Every limb link of a children's exoskeleton has a padded cuff, and this part joins the cuff to the link, a 16 mm tube with 3.2 mm cross holes every 10 mm. The cuff must be movable from hole to hole and must not turn on the tube. Measured from the tube's axis, joints and their screws reach 46 mm toward the limb, and the skin has to stay clear of them behind a 5 mm pad. A 2 mm thick strap goes round the limb and the back of the part, and has to be held to it. At the shortest setting 40 mm of tube is free between its sockets. If a leg is blocked while the hip drive stalls, the limb pushes with up to 118 N, square to both the tube and the direction toward the limb. Sixteen a year.

I print a slit collar with an arm and a saddle, in PETG. Lying flat, its layers run round the collar and along the arm, so the load bends the arm within the layers.

The saddle's face is 45 mm from the axis. With the pad the skin is at 50, 4 mm beyond the joints. The saddle is 32 mm wide with round ends. The whole part is 14 mm high, which leaves room to move it in the 40 mm of free tube.

One M3 screw does three jobs. It passes through the tube and keys the collar, draws the 2 mm slit shut, and holds the strap against two flats 28 mm apart. Its hole is drilled to 3.2 mm after printing.

The arm is 9 mm thick. At the collar 118 N × 38.5 mm = 4.5 N m, and 9 × 14 mm of solid section would see 24 MPa. Fillets of 6 mm thicken the root.

The model, in build123d:

```python
"""Cuff carrier. A slit collar with an arm and a saddle. One screw through the tube keys it, draws it shut and holds the strap to its two flats."""

import math
from build123d import *

M3_CLOSE = 3.2
LEAD_IN = 0.6
CLAMP_BORE = 16.2
SLIT = 2
CARRIER_H, CARRIER_HALF, CARRIER_D, CARRIER_ARM = 14, 14, 23, 9
STAND_OFF, SADDLE_W, SADDLE_T = 45, 32, 4  # saddle and pad keep the limb 50 from the tube's axis, beyond the joints and their screws
Y = Vector(0, 1, 0)
Z = Vector(0, 0, 1)
DOWN = (Align.CENTER, Align.CENTER, Align.MAX)


def facing(at, way, x=None):
    """A place whose z points along way."""
    return Plane(at, x_dir=x, z_dir=way).location


def bore(at, way, d, depth, lead=0):
    """A hole from a face that looks along way, with a lead-in if wanted."""
    with Locations(facing(at, way)):
        Cylinder(d / 2, depth, align=DOWN, mode=Mode.SUBTRACT)
        if lead:
            Cone(d / 2, d / 2 + lead, lead, align=DOWN, mode=Mode.SUBTRACT)


def block(xs, ys, zs, mode=Mode.ADD):
    """A box between two values on each axis."""
    with Locations((min(xs), min(ys), min(zs))):
        Box(*(abs(b - a) for a, b in (xs, ys, zs)), align=Align.MIN, mode=mode)


with BuildPart() as carrier:
    with BuildSketch() as outline:
        Circle(CARRIER_D / 2)
        RectangleRounded(CARRIER_H, 2 * CARRIER_HALF, 1)
        Rectangle(STAND_OFF, CARRIER_ARM, align=(Align.MIN, Align.CENTER))
        with Locations((STAND_OFF - SADDLE_T / 2, 0)):
            SlotOverall(SADDLE_W, SADDLE_T, rotation=90)
        fillet([v for v in outline.vertices() if math.isclose(abs(v.Y), CARRIER_ARM / 2)], 6)
    extrude(amount=CARRIER_H / 2, both=True)
    bore((0, 0, CARRIER_H / 2), Z, CLAMP_BORE, CARRIER_H, LEAD_IN)
    block((-CARRIER_D, 0), (-SLIT / 2, SLIT / 2), (-CARRIER_H, CARRIER_H), Mode.SUBTRACT)
    bore((0, CARRIER_HALF, 0), Y, M3_CLOSE, 2 * CARRIER_HALF)

result = carrier.part
```
